- Keeps a radio receiver and a power capacitor in place on a quadcopter's deck, under strong vibration.
- Datum: aircraft centre, nose toward -y; heights from the deck, mm.
- Deck screws: two M2 from below at (±10, -42).
- Capacitor: 10 across, 16 long, 2 g, lying fore and aft on the centre line. Its rear end belongs at y = -23.5, since its leads are only 5 mm long. Vibration must not work those leads.
- Receiver: 15 × 3 × 13.5, 0.8 g, standing across the craft near y = -62. A plug on its front face, 7 mm above its foot and higher, stays accessible.
- Between y = -31 and -45 there is 14.5 of height.
- Both items are replaceable without cutting ties.
- 2,000 a year.

Two light items need a firm but soft hold, so one TPU moulding grips both. Its floor is 1.2 thick, about 26 × 41, with two 2.2 screw holes.

The capacitor slides forward into a closed hoop, 7 long at its foot and 1.4 thick. The bore is 9.7, so the hoop squeezes the can. A stop 1.5 high at the front end sets its position and keeps the short leads from being pulled. It catches only the can's lower rim, because the pressure vent is scored in that end and needs 2 free before it. A stop 6 high would cover the lower 6 of the end's 10, and a blocked vent can let a failing capacitor burst. Above the stop, the tray's next wall is the receiver's pocket, over 19 ahead. The hoop's top is 12.5 above the deck, inside the 14.5 allowed.

A closed hoop would trap its mould core. A window in the floor lets the core enter from below, so no slide is needed.

The receiver stands in a pocket 14.7 × 2.7, again 0.3 undersize. The pocket is 6 deep, which leaves the plug free above its rim.

The model, in build123d:

```python
"""Receiver holder. A tray with a pocket for the receiver, and a closed hoop and an end stop for the capacitor. The hoop is moulded through a window in the floor."""

import math
from build123d import *

M3_CLEAR = 3.2
M2_CLEAR = 2.2
M16_CLEAR = 1.8
DRAFT = 1
FINE_DRAFT = 0.6
FRONT_BAY = -52
BAY_PATTERNS = [(20, M2_CLEAR), (25.5, M16_CLEAR), (30.5, M3_CLEAR)]  # the three usual board patterns
GRIP = 0.3
CAP_D, CAP_L, CAP_Y, RX_SIZE, RX_Y = 10, 16, -31.5, (15, 3, 13.5), -62
TRAY_T, TRAY_WALL, POCKET_H, HOOP_Y, HOOP_L, STOP_H = 1.2, 1.4, 6, -33, 7, 1.5  # the stop catches only the can's lower rim, clear of its vent
TRAY_OUTLINE = [(7, -25, 2), (8, -37, 2), (13, -39, 2), (13, -46, 2), (9.6, -50, 3), (9.6, -65.6, 1.5)]
TRAY_SCREWS = [(sx * BAY_PATTERNS[0][0] / 2, FRONT_BAY + BAY_PATTERNS[0][0] / 2) for sx in (1, -1)]


def rounded(corners, grow=0):
    """A face through corners (x, y, radius), standing off from them by grow."""
    if sum(a[0] * b[1] - b[0] * a[1] for a, b in zip(corners, corners[1:] + corners[:1])) < 0:
        corners = corners[::-1]
    points, radii = [], []
    for before, corner, after in zip(corners[-1:] + corners, corners, corners[1:] + corners[:1]):
        here = Vector(corner[:2])
        a, b = (here - Vector(before[:2])).normalized(), (Vector(after[:2]) - here).normalized()
        points.append(here + Vector(a.Y + b.Y, -a.X - b.X) * (grow / (1 + a.dot(b))))
        radii.append(corner[2] and corner[2] + (grow if a.cross(b).Z > 0 else -grow))
    with BuildSketch() as sketch:
        with BuildLine():
            FilletPolyline(points, radius=radii, close=True)
        make_face()
    return sketch.sketch.face()


def both_sides(half):
    """The corners of a half outline, followed by their mirror images."""
    return half + [(-x, y, r) for x, y, r in reversed(half) if x]


def hoop(grow, length):
    """An arch over the capacitor, standing off from it by grow, with drafted legs."""
    r, axis = CAP_D / 2 + grow, TRAY_T + CAP_D / 2
    lean = axis * math.tan(math.radians(DRAFT))
    with BuildPart() as arch:
        with BuildSketch(Plane.XZ.offset(-HOOP_Y)):
            with BuildLine():
                Polyline((r, axis), (r + lean, 0), (-r - lean, 0), (-r, axis))
                ThreePointArc((-r, axis), (0, axis + r), (r, axis))
            make_face()
        extrude(amount=length, both=True)
        with BuildSketch():
            with Locations((0, HOOP_Y)):
                Rectangle(2 * CAP_D, length)
        extrude(amount=2 * CAP_D, taper=3, mode=Mode.INTERSECT)
    return arch.part


with BuildPart() as tray:
    extrude(rounded(both_sides(TRAY_OUTLINE)), TRAY_T)
    add(hoop(TRAY_WALL - GRIP / 2, HOOP_L))
    add(hoop(-GRIP / 2, HOOP_L + 1), mode=Mode.SUBTRACT)
    with BuildSketch(Plane.XY.offset(TRAY_T)):
        with Locations((0, CAP_Y - (CAP_L + TRAY_WALL) / 2)):
            RectangleRounded(CAP_D, TRAY_WALL, 0.5)
    extrude(amount=STOP_H, taper=FINE_DRAFT)
    with BuildSketch(Plane.XY.offset(TRAY_T)):
        with Locations((0, RX_Y)):
            RectangleRounded(RX_SIZE[0] + 2 * TRAY_WALL, RX_SIZE[1] + 2 * TRAY_WALL, 1.2)
    extrude(amount=POCKET_H, taper=FINE_DRAFT)
    with BuildSketch(Plane.XY.offset(TRAY_T + POCKET_H)):
        with Locations((0, RX_Y)):
            RectangleRounded(RX_SIZE[0] - GRIP, RX_SIZE[1] - GRIP, 0.4)
    extrude(amount=-POCKET_H, taper=FINE_DRAFT, mode=Mode.SUBTRACT)
    with Locations(TRAY_SCREWS):
        Hole(M2_CLEAR / 2)

result = tray.part
```
